- Closes the gear pocket in a robot's turntable, holds the upper bearing of the countershaft and carries the drive motor.
- Datum: the turntable's flat top and the countershaft's axis.
- Pocket to cover: 234 mm across, centred on the shaft, with a 40 mm recess for the pinion at the motor's axis. The wheel's teeth end 2 mm below the top face; its 40 mm hub rises 4 mm above it.
- Bearing cup: 55 mm outside, its back 21 mm above the face. The shaft's washer and screw, 37 mm across, reach 35 mm.
- Motor: axis 103 mm forward and 72 mm to the right, mounting face 72 mm up, spigot 130 mm, four M10 screws on 165 mm. Its pinion hangs down into the pocket.
- Sideways load at the bearing: up to 9 kN. The shaft's taper roller bearings also push the lid up, with up to 6 kN.
- Room from the shaft: 180 mm forward to the cables, 129 mm to the rear wall, 143 mm to either side, widening to 170 mm beside the motor. The side walls, as cast, close in toward the rear and come within 139 mm of the shaft.
- Grease below, clean air above; 300 a year.

One piece carries both the bearing seat and the motor's spigot, so the 126 mm between wheel and pinion is set by machining and not by assembly. The shape is a plate with a tall hollow boss, which suits a sand casting in A356. A plate with a welded tower would need more work and would warp.

The plate is 252 mm across and laps the pocket's edge by 9 mm. At the motor, the foot of the boss stands round the pinion's recess instead. Five M8 screws in lugs hold it. At about 16 kN each they clamp with 80 kN, of which the bearings' upward push leaves 74 kN. At a friction of 0.12 that resists 8.9 kN sideways, just short of the 9 kN. Two 6 mm dowels take the rest and place the lid over the lower bearing. One enters a round hole and the other a slot that points at the first, so the lid needn't be drilled together with its turntable. The lugs of the screws and dowels are 9 mm in radius, which leaves 3.5 mm or more to the side walls. At 12 mm the slot's lug would come within 0.5 mm, which is less than the two castings vary, and one screw's lug within 2.4 mm. The 13 mm screw heads still stand wholly on their lugs.

The cup's seat is bored 0.03 mm large and bonded, because the lid goes on over a finished shaft. Above it, a 48 mm recess clears the washer and screw. Four thickened ribs on the boss give the motor's M10 threads 22 mm of depth. A grease nipple feeds the pocket.

CAD program (build123d, mm):

```python
"""Gear lid. The turntable's top is at z = 400 and the countershaft's axis at x = -249, y = 0; x points forward and y to the left."""

import functools
import math
from collections import namedtuple
from build123d import *

STOCK, DRAFT = 3, 1.2  # machining stock and draft of the sand castings
SLOPE = math.tan(math.radians(DRAFT))
EDGE = 0.5  # lead-in on turned edges and bored seats
BOND = 0.03  # the play of an outer ring that slides home over a finished shaft and is set in retaining compound
SLOT_PLAY, SLOT_TRAVEL = 0.02, 1  # a dowel's play across its slot, and its room each way along it
THREAD_PITCH = {3: 0.5, 4: 0.7, 5: 0.8, 6: 1, 8: 1.25, 10: 1.5, 12: 1.75, 16: 2, 20: 1.5, 36: 1.5}  # M20 and M36 are fine
CLEARANCE = {3: 3.4, 4: 4.5, 5: 5.5, 6: 6.6, 8: 9, 10: 11, 12: 13.5, 16: 17.5}
COUNTERBORE = {4: 7.5, 5: 9.5, 6: 11, 8: 14, 10: 17.5, 12: 20, 16: 26}
BACKLASH, WAIST_BACKLASH = 0.12, 0.04  # off each gear's teeth, which this program doesn't draw
Gear = namedtuple("Gear", "module teeth shift start end backlash", defaults=[BACKLASH])
WAIST_GEAR = Gear(3, 152, -0.3, 0, 36, WAIST_BACKLASH)
WAIST_PINION = Gear(3, 14, 0.3, 260, 298, WAIST_BACKLASH)
WAIST_WHEEL = Gear(2, 112, -0.3, 381, 398)
MOTOR_PINION = Gear(2, 14, 0.3, 380, 400)
COUNTER_X = -WAIST_GEAR.module * (WAIST_GEAR.teeth + WAIST_PINION.teeth) / 2
COUNTER_HIGH = 421
WAIST_MOTOR_ANGLE, WAIST_MOTOR_Z = -35, 472
WAIST_MOTOR_GAP = WAIST_WHEEL.module * (WAIST_WHEEL.teeth + MOTOR_PINION.teeth) / 2
LID_R = 126
LID_THICK = 14
LID_LUG_R = 9  # keeps the lugs clear of the turret's side walls, which vary as cast
TABLE_Z = 400
MOTOR_PILOT = 130
MOTOR_CIRCLE = 165
LINK_BEARING = (30, 55, 17, 13)
X, Y, Z = Vector(1, 0, 0), Vector(0, 1, 0), Vector(0, 0, 1)


def sin(angle):
    return math.sin(math.radians(angle))


def cos(angle):
    return math.cos(math.radians(angle))


def polar(radius, angle):
    return radius * cos(angle), radius * sin(angle)


def point(frame, x=0.0, y=0.0, z=0.0):
    return (frame * Pos(x, y, z)).position


def ring(diameter, count, z=0.0, start=0.0, frame=Location()):
    """Points evenly spaced on a circle about the frame's z."""
    return [point(frame, *polar(diameter / 2, start + 360 * k / count), z) for k in range(count)]


Holes = namedtuple("Holes", "kind at out d depth through head rise", defaults=(True, 0, 0))


def tapped(at, out, size, depth, through=False):
    return Holes("tap", at, out, size, depth, through)


def for_screws(at, out, size, depth, sunk=0):
    """Clearance holes; at is where the heads bear, at the floor of a counterbore if they are sunk."""
    return Holes("drill", at, out, CLEARANCE[size], depth, True, COUNTERBORE[size] if sunk else 0, sunk)


def reamed(at, out, d, depth, through=True):
    return Holes("ream", at, out, d, depth, through)


def bored(at, out, d, depth, through=False):
    """A seat with a flat floor and a lead-in."""
    return Holes("bore", at, out, d, depth, through)


def spotted(at, out, d, rise):
    """A flat, round face or recess whose floor is at the points given."""
    return Holes("spot", at, out, d, 0, False, d, rise)


def pilot(holes):
    """Diameter and full depth of the drill that goes first."""
    if holes.kind == "tap":
        pitch = THREAD_PITCH[holes.d]
        return round(holes.d - pitch + 0.01, 1), holes.depth + (0 if holes.through else 3 * pitch)
    if holes.kind == "ream":
        return round(holes.d - 0.2, 1), holes.depth + (0 if holes.through else 0.6)
    return holes.d, holes.depth


def hole_section(holes):
    r, (drill, deep) = holes.d / 2, pilot(holes)
    if holes.kind == "spot":
        return [(0, holes.rise), (r, holes.rise), (r, 0), (0, 0)]
    mouth = [(0, 1), (r, 1)]
    if holes.kind == "bore":
        return [(0, 0), (r + EDGE, 0), (r, -EDGE), (r, -holes.depth), (0, -holes.depth)]
    if holes.kind == "sink":
        mouth = [(0, 1), (holes.head / 2 + 1, 1), (r, r - holes.head / 2)]
    elif holes.head:
        mouth = [(0, holes.rise), (holes.head / 2, holes.rise), (holes.head / 2, 0), (r, 0)]
    if holes.through:
        return [*mouth, (r, -holes.depth), (0, -holes.depth)]
    step = [(drill / 2, -holes.depth), (drill / 2, -deep)] if deep > holes.depth else []
    return [*mouth, (r, -holes.depth), *step, (0, -deep - 0.3 * drill)]


def seats(holes, *frames):
    """The place of a screw or pin in each hole of one or more entries, in each frame."""
    entries = holes if isinstance(holes, list) else [holes]
    return [frame * Location(Plane(p, z_dir=entry.out)) for frame in frames or [Location()] for entry in entries for p in entry.at]


def cut(*features):
    for holes in features:
        tool = Solid.revolve(Face(Wire.make_polygon([(r, 0, z) for r, z in hole_section(holes)])), 360, Axis.Z)
        add([tool.moved(place) for place in seats(holes)], mode=Mode.SUBTRACT)


Slot = namedtuple("Slot", "at out along width depth")


def dowel_slot(dowels, out, d, depth):
    """A first dowel or a pilot places a piece by a round fit; the second dowel clocks it by this slot, which points at the first."""
    return Slot(dowels[1], out, (dowels[1] - dowels[0]).normalized(), d + SLOT_PLAY, depth)


def cut_slot(slot):
    with BuildSketch(Plane(slot.at, x_dir=slot.along, z_dir=slot.out)) as mouth:
        SlotCenterToCenter(2 * SLOT_TRAVEL, slot.width)
    extrude(mouth.sketch, slot.depth, -slot.out, mode=Mode.SUBTRACT)


def belt(*circles):
    """The outline round circles (x, y, radius) that are listed anticlockwise."""
    pairs = list(zip(circles, circles[1:] + circles[:1]))
    normals = [math.degrees(math.atan2(b[1] - a[1], b[0] - a[0]) - math.acos((a[2] - b[2]) / math.dist(a[:2], b[:2]))) for a, b in pairs]
    edges = []
    for (a, b), before, after in zip(pairs, normals[-1:] + normals, normals):
        on = lambda c, angle: Vector(c[0], c[1]) + Vector(*polar(c[2], angle))
        edges += [Edge.make_three_point_arc(on(a, before), on(a, before + (after - before) % 360 / 2), on(a, after))] if a[2] else []
        edges.append(Edge.make_line(on(a, after), on(b, after)))
    return Wire(edges)


def at_x(x, wire):
    """An outline in (y, z), set at x; at_y takes (x, z) and at_z (x, y)."""
    return Plane.YZ.offset(x) * wire


def at_y(y, wire):
    return Plane.XZ.offset(-y) * wire


def at_z(z, wire):
    return Plane.XY.offset(z) * wire


def drafted(place, wire, start, end, slope=SLOPE):
    """A prism that narrows from start to end."""
    face = Face(place(start, wire))
    run = {at_x: X, at_y: Y, at_z: Z}[place] * (end - start)
    return Solid.extrude_taper(face if face.normal_at().dot(run) > 0 else -face, run, math.degrees(math.atan(slope)))


def spun(points, frame=Location()):
    """A solid of revolution about the frame's z, from (radius, z) points."""
    return Solid.revolve(Face(Wire.make_polygon([(r, 0, z) for r, z in points])), 360, Axis.Z).moved(frame)


def peg(r, start, end, frame=Location(), slope=SLOPE):
    """A round boss that narrows from start to end."""
    return spun([(0, start), (r, start), (r - slope * abs(end - start), end), (0, end)], frame)


WAIST_MOTOR = Pos(COUNTER_X, 0) * Pos(*polar(WAIST_MOTOR_GAP, WAIST_MOTOR_ANGLE))
LID_LUGS = [Vector(COUNTER_X, 0) + Vector(*polar(LID_R + 1, a), TABLE_Z + LID_THICK) for a in (25, 72, 115, 238, 268)]
LID_SCREWS = for_screws(LID_LUGS, Z, 8, LID_THICK)
LID_DOWELS = [Vector(COUNTER_X, 0) + Vector(*polar(LID_R + 1, a), TABLE_Z) for a in (93, 253)]
LID_BOSS_TOP = COUNTER_HIGH + 23
LID_NIPPLE = tapped([Vector(COUNTER_X - 30, 70, TABLE_Z + LID_THICK)], Z, 6, LID_THICK, True)
LID_TOP = [bored([point(WAIST_MOTOR, z=WAIST_MOTOR_Z)], Z, MOTOR_PILOT, 5), tapped(ring(MOTOR_CIRCLE, 4, WAIST_MOTOR_Z, 45, WAIST_MOTOR), Z, 10, 22),
           spotted(LID_LUGS + LID_NIPPLE.at, Z, 18, 4), LID_SCREWS, LID_NIPPLE]
LID_UNDER = [bored([Vector(COUNTER_X, 0, TABLE_Z)], -Z, LINK_BEARING[1] + BOND, COUNTER_HIGH - TABLE_Z), spotted([Vector(COUNTER_X, 0, COUNTER_HIGH + 15)], -Z, 48, 15),
             reamed(LID_DOWELS[:1], -Z, 6, LID_THICK + 2)]
LID_SLOT = dowel_slot(LID_DOWELS, -Z, 6, LID_THICK + 2.5)


@functools.cache
def gear_lid_casting():
    top = TABLE_Z + LID_THICK + 2
    with BuildPart() as lid:
        add(peg(LID_R, TABLE_Z - STOCK, top, Pos(COUNTER_X, 0)))
        add([peg(LID_LUG_R, TABLE_Z - STOCK, top, Pos(p.X, p.Y)) for p in [*LID_LUGS, *LID_DOWELS]])
        add(peg(12, TABLE_Z - STOCK, top, Pos(COUNTER_X, 0) * Pos(*polar(LID_R - 2, 287))))
        add(drafted(at_z, belt((COUNTER_X, 0, 38), (WAIST_MOTOR.position.X, WAIST_MOTOR.position.Y, 62)), TABLE_Z, LID_BOSS_TOP, 0.05))
        add(peg(MOTOR_PILOT / 2 + 7, TABLE_Z - STOCK, WAIST_MOTOR_Z + STOCK, WAIST_MOTOR))
        for a in range(45, 360, 90):
            add(drafted(at_z, belt((*polar(MOTOR_PILOT / 2, a), 11), (*polar(MOTOR_CIRCLE / 2, a), 12)), TABLE_Z - STOCK, WAIST_MOTOR_Z + STOCK).moved(WAIST_MOTOR))
        add(peg(MOTOR_PILOT / 2 - 7, WAIST_MOTOR_Z + STOCK, TABLE_Z - STOCK, WAIST_MOTOR, 0.06), mode=Mode.SUBTRACT)
    return lid.part


with BuildPart() as lid:
    add(gear_lid_casting())
    split(bisect_by=Plane.XY.offset(TABLE_Z), keep=Keep.TOP)
    split(bisect_by=Plane.XY.offset(WAIST_MOTOR_Z), keep=Keep.BOTTOM)
    cut(*LID_TOP, *LID_UNDER)
    cut_slot(LID_SLOT)

result = lid.part
```
